Customers lead hoses along a robot arm in a 42 mm conduit. At four places the conduit's plastic holder has to stand to one side of the two threads that carry it, and one adapter should suit all four.

Datum: the boss's M8 thread nearer to the holder. Everything lies on one straight line.
- Second M8 thread: 50 mm away from the holder.
- Boss: flat, at least 40 mm wide; at the worst place it ends 21 mm from the datum toward the holder.
- Holder: foot 80 × 34 mm, its middle 70 mm from the datum; conduit's axis 44 mm above the foot; two M6 screws 60 mm apart, which reach 5 mm below its foot.
- Load: 200 N on the conduit, in any direction.
- Nothing may stand out behind the holder's screws.
- Indoor use, dust and oil.
- Four on each robot, 800 a year.

A flat strip does the job, so it is laser-cut from S235 and needs no tool. One shape serves all four places.

The thickness comes from the M6 screws. They reach 5 mm below the holder's foot, so 6 mm of plate gives them thread over that length, and their ends stay inside it. No nuts are needed behind, so the strip also lies flat on a boss that reaches under the holder.

That thickness is also strong enough. A pull away from the boss lifts the strip off the boss's edge, so it bends at the nearer M8 screw. The conduit's axis is 70 mm beyond that screw and 47 mm above the strip's middle, which is 84 mm on the slant. The worst 200 N pull bends the strip with 16.9 N m. The 9 mm hole leaves 27 × 6 mm there, and on that it is 104 MPa, against 235 at yield.

The width of 36 mm covers the holder's 34 mm foot and stays on the 40 mm boss. At 176 mm the strip takes the whole foot and runs 13 mm past the centre of the outer M8 hole. The M8 holes are 9 mm, and the corners are rounded to 3 mm.

The part in build123d (millimetres):

```python
"""Clamp plate. The origin is the middle of its back, which lies on the boss. The datum thread is at x = 25, and the holder stands toward -x."""

import functools
from build123d import *

def grid(us, vs):
    return [(u, v) for u in us for v in vs]


CLEAR = {3: 3.4, 4: 4.5, 5: 5.5, 6: 6.6, 8: 9, 10: 11, 12: 13.5, 16: 17.5, 24: 26}
CLAMP_SCREWS = grid((-30, 30), (0,))
CLAMP_PLATE, CLAMP_PLATE_T, CLAMP_PLATE_SCREWS, CLAMP_AT = (176, 36), 6, [(25, 0), (75, 0)], -45


def disc(d, bore=0, at=((0, 0),)):
    with BuildSketch() as sketch:
        with Locations(*at):
            Circle(d / 2)
            if bore:
                Circle(bore / 2, mode=Mode.SUBTRACT)
    return sketch.sketch


def oblong(w, h, radius=0, at=((0, 0),)):
    with BuildSketch() as sketch:
        with Locations(*at):
            RectangleRounded(w, h, radius) if radius else Rectangle(w, h)
    return sketch.sketch


def make_plate(shape, thickness, *holes):
    """A flat piece: an outline less (diameter, places) holes."""
    with BuildPart() as plate:
        extrude(shape, amount=thickness)
        for d, at in holes:
            extrude(disc(d, 0, at), amount=thickness, mode=Mode.SUBTRACT)
    return plate.part


CLAMP_TAPS = [(CLAMP_AT + u, v) for u, v in CLAMP_SCREWS]


@functools.cache
def make_clamp_plate():
    return make_plate(oblong(*CLAMP_PLATE, 3), CLAMP_PLATE_T, (CLEAR[8], CLAMP_PLATE_SCREWS), (6, CLAMP_TAPS))


result = make_clamp_plate()
```
